Design the plate that carries a robot hand's digits and motors. Datum on its face: x toward the thumb, z up, mm; positions as x/z.

- Digit roots, with lean toward the thumb: −32/72.5, −10.5°; −10.5/83.5, −1.5°; 12.5/89.5, 4°; 33/78, 16.5°; thumb 4/20, 94.5°. Each bracket has screw holes for M2 5 either side of its root, and a cheek passing backward 0.5–4.5 thumbward, from 4.5 above the root. Offsets from a root, here and below, turn with its lean, so the thumb's "thumbward" points down.
- Finger servos, 22.3 x 11.8, lengthwise 30 below the roots, shifted 8, 6.5, 5.5, 5.5 thumbward; M2 ear holes 28 apart.
- Wrist: M3 threads −12.5/13, −4.5/13, 9.5/10.3; 2 mm pins −14.5/9.3, 2.5/9.3, pitch ±0.09.
- M2-threaded spacers 0/73, −26/24.5, −6.5/28.5, 9/37; thumb shelf 38.8/35.2, 48.3/34.5.
- Lead bush, 9 across: −13/21.7.

Stalled digits put 0.39 N m on their roots. Indoors; 500 yearly.

All the neighbours meet one plane, so this is a flat plate: 2 mm aluminium, laser-cut, then drilled, tapped and reamed, and anodised black.

Its upper edge is a row of teeth, one square to each finger, ending 11 mm above the root. Each root has a notch 4.6 mm wide, open at the edge, so a finished digit slides on with its cheek already in place.

The digit and servo screws run in M2 threads in the plate itself. Two millimetres give five turns, and nobody has to hold nuts among the motors. The servo windows are 23 by 12.3 mm.

Two tight pin holes would jam when the pins' pitch is off. One is reamed to 2.05 mm and locates the hand; the other is drilled to 2.2 mm and only sets its angle. Together they take (0.05 + 0.2) / 2 = 0.125 mm either way, against the 0.09 expected.

At its screws a tooth is 23 mm wide less two 2 mm holes: 19 × 2² / 6 = 12.7 mm³, which in 5052-H32 (160 MPa) yields from about 2 N m. The plate is weaker lower down: beside the index finger's servo window only 7.7 mm is left, or 5.1 mm³, which yields from about 0.8 N m. That is twice the 0.39 N m, but the sum leaves out how unevenly the strips beside the window share the load, so the stall load is to be tested.

The model, in CadQuery:

```python
"""Palm plate, drawn lying down: y is the brief's z, the datum face lies at z = 2, and the wrist's pins enter from z = 0."""

import math

import cadquery as cq

M2 = 2
M2_CLEAR, M3_CLEAR = 2.2, 3.4
DOWEL_HOLE, DOWEL_ROOM = 2.05, 2.2  # in the palm: a reamed slip fit locates it; the wider second hole only clocks it, and takes up the scatter of their pitch
TAB_PLAY = 0.3
MICRO_EAR_T = 2.4
MICRO_HOLES = 28
MICRO_WINDOW = (23, 12.3)
HORN_TOP = 14.8
SHEET, BEND_R = 2, 2
ROOTS = {  # across, up, fan
    "little": (-32, 72.5, -10.5),
    "ring": (-10.5, 83.5, -1.5),
    "middle": (12.5, 89.5, 4),
    "index": (33, 78, 16.5),
    "thumb": (4, 20, 94.5),
}
SERVO_SHIFT = {"little": 8, "ring": 6.5, "middle": 5.5, "index": 5.5}  # toward the thumb
SERVO_DROP = 30
TOOTH_H, TOOTH_W = 11, 23
PALM_HEEL = [(-43, 72, 0), (-36.5, 37, 20), (-33.5, 26.5, 4), (-26, 19, 8), (-19.5, 6.5, 3)]
PALM_LOBE = [(52, 30.3, 3), (55.5, 34, 3), (55.5, 39.5, 2), (50, 41, 5), (42.5, 47, 5), (40.5, 64, 8), (45, 75, 8)]
LEAD_HOLE, LEAD_HOLE_D = (-13, 21.7), 9  # a servo plug passes it beside three leads
WRIST_SCREWS = [(-12.5, 13), (-4.5, 13), (9.5, 10.3)]
WRIST_DOWELS = [(-14.5, 9.3), (2.5, 9.3)]
SPACERS = [(0, 73), (-26, 24.5), (-6.5, 28.5), (9, 37)]  # each stands 2 or more clear of the moving arms and rods that join the motors to the fingers
PHALANX_T, LINK_T, GAP = 4, 1.5, 0.5
LEAD_IN = 0.3
ROOT_SCREW_X = 5
CHEEK_LOW = 4.5
FIRST_Z = -PHALANX_T / 2
MIDDLE_Z = FIRST_Z - GAP - PHALANX_T
CHEEK_Z = FIRST_Z + PHALANX_T + GAP
THUMB_LIFT = 5
SHELF_SCREWS, SHELF_SCREW_DROP = (33.5, 43), 4
THUMB_LINK_Z = MIDDLE_Z - THUMB_LIFT - LINK_T
THUMB_SERVO_Z = THUMB_LINK_Z - GAP - HORN_TOP
SHELF_Z = THUMB_SERVO_Z + MICRO_EAR_T
SHELF_SCREW_Z = SHELF_Z + SHEET + BEND_R + SHELF_SCREW_DROP


def rounded(corners):
    """A polygon of corners (x, y, radius)."""
    points = [cq.Vector(x, y, 0) for x, y, _ in corners]
    outline = cq.Workplane("XY")
    for i, (point, (_, _, radius)) in enumerate(zip(points, corners)):
        back = (points[i - 1] - point).normalized()
        ahead = (points(i + 1) if callable(points) else points[(i + 1) % len(points)]) - point
        ahead = ahead.normalized()
        half_angle = back.getAngle(ahead) / 2
        reach = radius / math.tan(half_angle)
        start, end = point + back * reach, point + ahead * reach
        outline = outline.lineTo(start.x, start.y) if i else outline.moveTo(start.x, start.y)
        if radius:
            middle = point + (back + ahead).normalized() * (radius / math.sin(half_angle) - radius)
            outline = outline.threePointArc((middle.x, middle.y), (end.x, end.y))
    return outline.close()


def servo_seat(at, hole):
    """The window and the two holes of a micro servo whose body is centred on the origin of at."""
    window = at.rect(*MICRO_WINDOW).extrude(SHEET).edges("|Z").fillet(0.5)
    holes = at.rarray(MICRO_HOLES, 1, 2, 1).circle(hole / 2).extrude(SHEET)
    return window.union(holes)


def root_on_palm(name):
    across, up, fan = ROOTS[name]
    return cq.Workplane("XY", origin=(across, up, 0)).transformed(rotate=(0, 0, -fan))


def on_palm(name, x, y):
    """Where a point of a digit's root lies on the palm plate."""
    point = root_on_palm(name).plane.toWorldCoords((x, y))
    return point.x, point.y


SHELF_HOLES = [(SHELF_SCREW_Z, y) for y in SHELF_SCREWS]

half = TOOTH_W / 2
corner = lambda name, x, radius: (*on_palm(name, x, TOOTH_H), radius)
thumb_edge = [corner("thumb", half + 1, 2), corner("thumb", -half - 1, 2)]
teeth = [corner("index", half - 1, 2), corner("index", -half, 0.5), corner("middle", half - 1, 1), corner("middle", -half, 1)]
teeth += [corner("ring", half - 2, 1), corner("ring", -half, 1), corner("little", half - 2, 1), corner("little", -half, 2)]

plate = rounded(PALM_HEEL + thumb_edge + PALM_LOBE + teeth).extrude(SHEET)
for name in ROOTS:
    slot = (
        root_on_palm(name)
        .moveTo(CHEEK_Z + (SHEET - BEND_R) / 2, CHEEK_LOW - TAB_PLAY)
        .rect(SHEET + BEND_R + 2 * TAB_PLAY, TOOTH_H - CHEEK_LOW + 1, centered=(True, False))
        .extrude(SHEET)
    )
    screws = root_on_palm(name).rarray(2 * ROOT_SCREW_X, 1, 2, 1).circle(M2 / 2).extrude(SHEET)
    plate = plate.cut(slot).cut(screws)
for name, shift in SERVO_SHIFT.items():
    seat = root_on_palm(name).transformed(offset=(shift, -SERVO_DROP, 0), rotate=(0, 0, 90))
    plate = plate.cut(servo_seat(seat, M2))

plate = (
    plate.copyWorkplane(cq.Workplane("XY", origin=(0, 0, SHEET)))
    .pushPoints([LEAD_HOLE])
    .hole(LEAD_HOLE_D)
    .pushPoints(WRIST_SCREWS)
    .hole(M3_CLEAR)
    .pushPoints(SPACERS + [on_palm("thumb", *hole) for hole in SHELF_HOLES])
    .hole(M2_CLEAR)
)
for centre, size in zip(WRIST_DOWELS, (DOWEL_HOLE, DOWEL_ROOM)):
    underside = cq.Workplane(cq.Plane((*centre, 0), (1, 0, 0), (0, 0, -1)))
    plate = plate.copyWorkplane(underside).pushPoints([(0, 0)]).cskHole(size, size + 2 * LEAD_IN, 90)

result = plate
```
